Each drive wheel of our mobile robot is pressed to the floor by a coil spring. Design the piece on top of that spring. An M12 screw pushes down on it, on the spring's axis, to set the preload.

The spring measures 40 mm outside and 31 inside, and is 90 long as fitted, at about 300 N. From its lower end a 16 mm stem rises 37 mm inside the coils. When the wheel rises, your piece must meet that stem after 16 mm of spring travel and stop it. The stop may then take 0.9 kN. The spring leans by up to 2.4° as the wheel moves.

A wall stands 26 mm from the axis. The room is clean and dry, but the piece must not rust. Two go into each robot, 300 a year.

Three jobs lie on one axis here: seat the spring, take the screw and stop the wheel. That makes it a turned piece, from mild steel bar with zinc plating.

- The disc is 42 mm across, just over the spring, and clears the wall by 5 mm. It is 8 mm thick.
- A 30.4 mm pilot, 4 mm high, centres the spring's end with 0.6 mm of play.
- The stem is 90 − 37 − 16 = 37 mm long, so the two stems meet after 16 mm. Its end is chamfered to 12 mm, where 0.9 kN gives 900 / 113 = 8 MPa.
- A plain recess of 12.5 x 5 mm takes the screw's tip. It has no thread, so the screw turns freely in it and the cap can lean with the spring.

The preload alone holds the cap in place, so the screw must not be backed right off with the drive fitted.

The part in CadQuery (millimetres):

```python
"""Spring cap, drawn upside down: the face that lies on the spring is z = 0, and the stem points up."""

import cadquery as cq

LEAD = 0.5  # lead-in chamfer
SPRING_OD = 40
SPRING_WIRE = 4.5
SPRING_FITTED = 90
SEAT_D = 42
SEAT_STEM = 16
SPRING_CAP_T = 8
BUMP = 16


def spring_guide(seat):
    """Add to a seat's face: a pilot for the spring's end and half the bump stop."""
    pilot, stem = SPRING_OD - 2 * SPRING_WIRE - 0.6, (SPRING_FITTED - BUMP) / 2
    return (
        seat.faces(">Z").workplane().circle(pilot / 2).extrude(4)
        .edges(">Z").chamfer(1)
        .faces(">Z").workplane().circle(SEAT_STEM / 2).extrude(stem - 4)
        .edges(">Z").chamfer(2)
    )


cap = (
    cq.Workplane("XY", origin=(0, 0, -SPRING_CAP_T))
    .circle(SEAT_D / 2).extrude(SPRING_CAP_T)
    .edges("<Z").chamfer(LEAD)
)
cap = spring_guide(cap).faces("<Z").workplane().hole(12.5, 5)

result = cap
```
